This cover joins a robot's head to its glass bottle and hides the threaded collar between them. Heights are from the collar's top, on the bottle's axis.

- Collar: 27.8 mm outside, with 1° of draft, narrower below. A snap bead near its top must be kept from spreading.
- The bottle's shoulder lies at -21.5 and must not be touched.
- Two head shells close round the cover. Their opening is a cone, 31.4 mm across at the top, widening by 10.5° a side. Their slots for it are 37 x 6.3 mm, from +0.1 down to -1.7.
- An upright frame plate, 2.2 mm thick, stands across the collar's top and reaches 15.9 mm to each side. The cover must line up with it.
- It is in full view and has to match glossy black shells.
- 50,000 a year.

A visible gloss cone next to ABS shells is best moulded in the same ABS. It runs from 39 mm at the foot to 31.2 mm at the top, 21 mm high, which leaves 0.5 mm to the glass, so the bottle tightens on its own seal and not on the cover.

The top is thickened inwards to a band 2.8 mm high with a bore of 27.72 mm. Pressed over the collar with 0.08 mm of grip on the diameter, it backs the wall behind the bead. Below the band the wall thins to 1.6 mm.

Two lugs, 36.4 mm over their ends, are trapped in the shells' slots. On top of them, forks 1.8 mm high straddle the frame plate with 0.1 mm a side, so the lugs point the right way before the shells close. Because the lugs overhang the cone, the mould needs two side splits. Their lines follow the head's own seam.

CAD program (OpenSCAD, mm):

```openscad
// Neck: the cover between head and bottle. Z points up the bottle's axis from the head's centre; the collar's top, the brief's zero, is at z = -18.

$fn = 180;

TANK_H = 29;
HEAD_Z = 68.5;
DRAFT = 1;
LEAD_IN = 0.3;
PLAY = 0.1;
NECK_D = 39;
NECK_TOP_D = 31.2;
NECK_GAP = 0.5;
NECK_Z = TANK_H + NECK_GAP - HEAD_Z;
NECK_TOP_Z = -18;
NECK_WALL = 1.6;
FOOT_R = 0.4;
LUG_X = 18.2;
LUG_W = 6;
LUG_T = 1.6;
LUG_CHAMFER = 0.5;
// its seat on the collar, and the forks that line it up with the frame plate
BAND_H = 2.8;
BAND_GRIP = 0.08;
FORK_X = 15;
FORK_W = 1.8;
FORK_H = 1.8;
CAP_D = 27.8;
PLATE_T = 2.2;
eps = 0.01;

// What a face with draft gains over that length.
function lean(length, angle) = abs(length) * tan(angle);

function neck_radius(z) =
    (NECK_D + (NECK_TOP_D - NECK_D) * (z - NECK_Z) / (NECK_TOP_Z - NECK_Z)) / 2;

foot = NECK_D / 2;
top = NECK_TOP_D / 2;
band = (CAP_D - BAND_GRIP) / 2;
band_z = NECK_TOP_Z - BAND_H;
jaw = PLATE_T / 2 + PLAY;

// its band keeps the collar's bead from spreading and shuts the head from below
module shell() {
    slope = atan2(foot - top, NECK_TOP_Z - NECK_Z);
    foot_x = foot - FOOT_R / tan((90 - slope) / 2);
    steps = 16;
    rotate_extrude()
        polygon([
            [foot - NECK_WALL, NECK_Z],
            // rounded foot
            for (i = [0:steps])
                let (a = -90 + (90 + slope) * i / steps)
                    [foot_x + FOOT_R * cos(a), NECK_Z + FOOT_R + FOOT_R * sin(a)],
            [top, NECK_TOP_Z],
            [band + LEAD_IN, NECK_TOP_Z],
            [band, NECK_TOP_Z - LEAD_IN],
            [band - lean(BAND_H - LEAD_IN, DRAFT), band_z],
            [neck_radius(band_z - 1) - NECK_WALL, band_z - 1]
        ]);
}

module lugs() {
    intersection() {
        translate([0, 0, NECK_TOP_Z - LUG_T - eps])
            linear_extrude(LUG_T + 2 * eps)
                difference() {
                    hull() {
                        square([2 * LUG_X, LUG_W - 2 * LUG_CHAMFER], center = true);
                        square([2 * (LUG_X - LUG_CHAMFER), LUG_W], center = true);
                    }
                    // ends inside the shell's wall
                    circle(band + 2 * LEAD_IN);
                }
        // chamfered lower edges
        rotate([90, 0, 90])
            linear_extrude(2 * LUG_X + 2, center = true)
                polygon([
                    [-LUG_W / 2, NECK_TOP_Z],
                    [-LUG_W / 2, NECK_TOP_Z - LUG_T + LEAD_IN],
                    [-LUG_W / 2 + LEAD_IN, NECK_TOP_Z - LUG_T],
                    [LUG_W / 2 - LEAD_IN, NECK_TOP_Z - LUG_T],
                    [LUG_W / 2, NECK_TOP_Z - LUG_T + LEAD_IN],
                    [LUG_W / 2, NECK_TOP_Z]
                ]);
    }
}

module fork_prong() {
    rotate([90, 0, 90])
        linear_extrude(FORK_W, center = true)
            polygon([
                [jaw, NECK_TOP_Z - eps],
                [LUG_W / 2, NECK_TOP_Z - eps],
                [LUG_W / 2, NECK_TOP_Z],
                [LUG_W / 2 - LEAD_IN, NECK_TOP_Z + FORK_H],
                [jaw + 0.5, NECK_TOP_Z + FORK_H],
                [jaw, NECK_TOP_Z + FORK_H - 0.7]
            ]);
}

module forks() {
    for (x = [-FORK_X - FORK_W / 8, FORK_X + FORK_W / 8], side = [0, 1])
        translate([x, 0, 0])
            mirror([0, side, 0])
                fork_prong();
}

union() {
    shell();
    lugs();
    forks();
}
```
